Each detachable wing panel of a survey drone carries a main tube that slides into the centre wing. Two small pins per panel stop it from turning about that tube, and also hold it on.

Measured inboard from the outboard face of the panel's 6 mm end rib:

- the pin is fixed in this rib and sticks out of its inboard face;
- after a 0.3 mm gap it enters a socket in the centre wing, which ends at 29 mm;
- at 19.15 mm an M3 lock screw comes down from the upper skin, square to the pin, and must hold it.

The two pins are 117 mm apart and resist about 6 N m, so each takes 50 N sideways. Pulling the panel off takes about 30 N. At the rear pin the lined skins are only about 11 mm apart. Panels come off after every job. 400 a year.

The lock screw needs a thread, and the obvious place for it is the pin itself. That calls for metal: 7075-T6 bar, turned, cross-tapped M3 and anodised against wear from daily fitting.

The pin is 6 mm in diameter, which gives the screw up to 6 mm of thread. With 50 N acting halfway along the 19 mm that stand out, bending is 0.48 N m and the stress 22 MPa, so strength doesn't set the diameter.

An 8 × 1.5 mm head bears on the rib's outboard face. Pull from the lock screw goes into the rib through this head, not through glue alone, and 8 mm still clears the skins at the rear.

From under the head the pin is 25 mm long, which leaves 4 mm free at the socket's end. The last millimetre tapers to 4 mm so that both pins find their sockets.

The model, in build123d:

```python
"""Dowel."""

from build123d import *

SEAM = 0.3  # gap between pieces that come apart
X = Vector(1, 0, 0)
Z = Vector(0, 0, 1)
JOINT_X = 447
ROOT_RIB_T = 6
OUTER_START = JOINT_X + SEAM / 2
DOWEL_D, DOWEL_OUT, DOWEL_HEAD = 6, 19, (8, 1.5)
LOCK_X = 434


def rod(d, start, end, at=(0, 0, 0), along=Z):
    """A cylinder on the line through a point, between two distances from it."""
    return Solid.make_cylinder(d / 2, abs(end - start), Plane(Vector(at) + along * min(start, end), z_dir=along))


def cut(*shapes):
    add(list(shapes), mode=Mode.SUBTRACT, clean=False)


def turned(*profile):
    """A body of revolution about Z from (radius, z) corners."""
    with BuildPart() as piece:
        with BuildSketch(Plane.XZ):
            add(Face(Wire.make_polygon(profile)))
        revolve(axis=Axis.Z)
    return piece.part


DOWEL_L, DOWEL_HOLE = ROOT_RIB_T + DOWEL_OUT, OUTER_START + ROOT_RIB_T - LOCK_X

r, (head, head_h) = DOWEL_D / 2, DOWEL_HEAD
with BuildPart() as dowel:
    add(turned((0, -head_h), (head / 2, -head_h), (head / 2, 0), (r, 0), (r, DOWEL_L - 1), (r - 1, DOWEL_L), (0, DOWEL_L)))
    cut(rod(3, -5, 5, (0, 0, DOWEL_HOLE), X))

result = dowel.part
```
